A drone's thin plastic shell has to be screwed to its frame plates from the side. We need the bracket that hangs under a plate's edge and takes the shell's screw.

Datum is the point where the shell's inner face crosses the level of the plate's underside; inboard is negative. The plate itself stops short of the shell: its edge is at -6.4 mm on the upper plate and -8.6 mm on the lower.
- Two M3 screws come down through the plate at -14 mm, 6 mm to each side. They reach 7.5 mm below its underside.
- The shell's inner face leans outward by 3 degrees going down. One M4 screw passes through it, square to that face, 4.5 mm below the plate. It reaches about 7.5 mm inward.

The shell weighs under 0.5 kg, and the load is no more than a hand pulling at it. Three of the seven M4 screws are undone at every service. Seven per aircraft, 1,400 a year.

The M4 screw may be undone often, so its thread belongs in solid metal and not in a bent tab. The bracket is a 6061 block, 18 mm deep, 20 mm wide and 10 mm high, milled and then tapped in a jig.

Its front face leans by the shell's 3 degrees. The thin wall therefore lies flat on it and isn't bent when the screw is tightened.

The M4 thread runs square to that face and right through the block, so the tap has a free way out. The two M3 threads also go through, over the full 10 mm of height. They pass 2.5 mm to each side of the M4 thread.

With two screws in the plate, the bracket can't turn when the shell's screw is driven. The load is far below what the block could carry; screw spacing sets its size.

The model, in FreeCAD:

```python
"""Canopy bracket."""

import math
import FreeCAD as App
import Part
from FreeCAD import Vector


def sin(a): return math.sin(math.radians(a))


def cos(a): return math.cos(math.radians(a))


def tan(a): return math.tan(math.radians(a))


M3 = 3
M4 = 4
CANOPY_DRAFT = 3
BRACKET_L, BRACKET_W, BRACKET_H, BRACKET_SCREW_DROP = 18, 20, 10, 4.5
BRACKET_SCREWS = [(-14, -6), (-14, 6)]


def bore(part, d, start, way, length):
    """A hole from a point along a direction, in the part being built."""
    return part.cut(Part.makeCylinder(d / 2, length, start, way))


BRACKET_FACE = App.Placement(
    Vector(BRACKET_SCREW_DROP * tan(CANOPY_DRAFT), 0, -BRACKET_SCREW_DROP),
    App.Rotation(Vector(0, 0, 1), Vector(cos(CANOPY_DRAFT), 0, sin(CANOPY_DRAFT))),
)

y0 = -BRACKET_W / 2
profile = Part.makePolygon([
    Vector(0, y0, 0),
    Vector(-BRACKET_L, y0, 0),
    Vector(-BRACKET_L, y0, -BRACKET_H),
    Vector(BRACKET_H * tan(CANOPY_DRAFT), y0, -BRACKET_H),
    Vector(0, y0, 0),
])
bracket = Part.Face(profile).extrude(Vector(0, BRACKET_W, 0))
bracket = bore(bracket, M4, BRACKET_FACE.Base, BRACKET_FACE.Rotation.multVec(Vector(0, 0, -1)), BRACKET_L + 2)
for x, y in BRACKET_SCREWS:
    bracket = bore(bracket, M3, Vector(x, y, 0), Vector(0, 0, -1), BRACKET_H)

result = bracket
Part.show(result)
```
